- Job: keep a lunar lander's square equipment deck from sagging beside its four fuel tanks.
- Datum: middle of the rib's length, at the deck's underside. The deck is 4.76 mm 6061 plate and lies on the rib, except from 18 to about 116 mm either side of the datum, where it has openings.
- Each end meets the inner face of a 6061 edge rail, 384.6 mm from the datum. The rails are 44.45 mm deep.
- Two other ribs, 9.53 mm thick, cross at right angles 160 mm either side of the datum. They also touch the deck, and at the crossing only their upper 22.2 mm remains.
- Load at 7 g: 1,340 N downward at 221 mm either side of the datum.
- A wrapped fuel pipe passes 69 mm below the deck.
- Vacuum, down to -60 °C.
- Eight a year.

The rib joins 6061 on three sides, so it is 6061 too and is welded in. It is a flat bar, 769.2 × 44.45 × 9.53 mm, as deep as the rails, and the laser cuts outline and slots together.

The bending moment between the loads is 1,340 × (384.6 - 220.6) = 220 N m. The full section alone bears 220,000 / 3,138 = 70 MPa, against about 105 for welded 6061.

The crossings decide the joint. Each slot takes the upper half of the rib, and the remaining half alone would see 280 MPa. With the deck welded on close to each slot, the plate takes the compression on an arm of 35.7 mm. The lower half then carries 6.2 kN on 212 mm², or 29 MPa on average and somewhat more at its lower edge. Between each slot and the deck's opening the plate has about 39 mm of rib to pass its 6.2 kN on, so it is welded there along both faces: with a 3 mm throat, the welds see about 26 MPa in shear. The slots are 0.4 mm wider than the crossing ribs, so the grid drops together before welding.

The model, in build123d:

```python
"""Lower deck rib: x along, y up from mid-depth, so the deck's underside is at y = 22.2."""

from build123d import *

DECK_HALF = 410
DECK_RAIL_W = 25.4
DECK_RAIL_H = 44.45
DECK_RIB_AT, DECK_RIB_T = 160, 9.53  # four ribs cross beside the tanks, so the deck stays level under them
slot_y = DECK_RAIL_H / 2

with BuildPart() as rib:
    with BuildSketch():
        Rectangle(2 * (DECK_HALF - DECK_RAIL_W), DECK_RAIL_H)
        with Locations((DECK_RIB_AT, slot_y), (-DECK_RIB_AT, slot_y)):
            Rectangle(DECK_RIB_T + 0.4, DECK_RAIL_H, mode=Mode.SUBTRACT)
    extrude(amount=DECK_RIB_T)

result = rib.part
```
